On top of a blotter's acrylic lid stands the negative terminal, live at up to 50 V. We want a guard round its foot, so that no bare metal can be touched once the lead is on, and so that the pole looks different from the red positive one.

Heights are from the lid's top face, on the terminal's axis. A 6 mm stud rises to 2 mm, then comes a 7 mm washer and a plug with a hexagon 5.5 mm across flats. The lead's socket lands on the hexagon at 4.5 mm; its insulating grip is 10 mm across and 36 mm long, and must seat fully. The lid offers a spot face 19.2 mm across and 0.5 mm deep. Splashes of buffer, 4 to 40 °C, 300 a year.

A plain ring round the terminal is enough. It is turned from clear acrylic rod, so it can be cemented to the lid and grows with it; left frosted, it looks different from the red pole.

The ring is 10 mm high. With 0.5 mm sunk in the spot face it stands 9.5 mm above the lid, so the lead's grip ends 5 mm down inside it and the metal foot is hidden.

The bore is 14 mm. That leaves 2 mm all round the 10 mm grip, which seats without rubbing, and gives room for a slim nut driver on the hexagon. The outside is 19 mm, 0.1 mm clear all round in the spot face, which centres the ring while the cement sets. The wall is 2.5 mm.

The part in CadQuery (millimetres):

```python
"""Cathode boss. Its underside, z = 0, lies in the spot face, 0.5 mm below the lid's top face."""

import cadquery as cq

BOSS_D, BOSS_BORE, BOSS_H = 19, 14, 10

result = (
    cq.Workplane("XY")
    .circle(BOSS_D / 2)
    .circle(BOSS_BORE / 2)
    .extrude(BOSS_H)
)
```
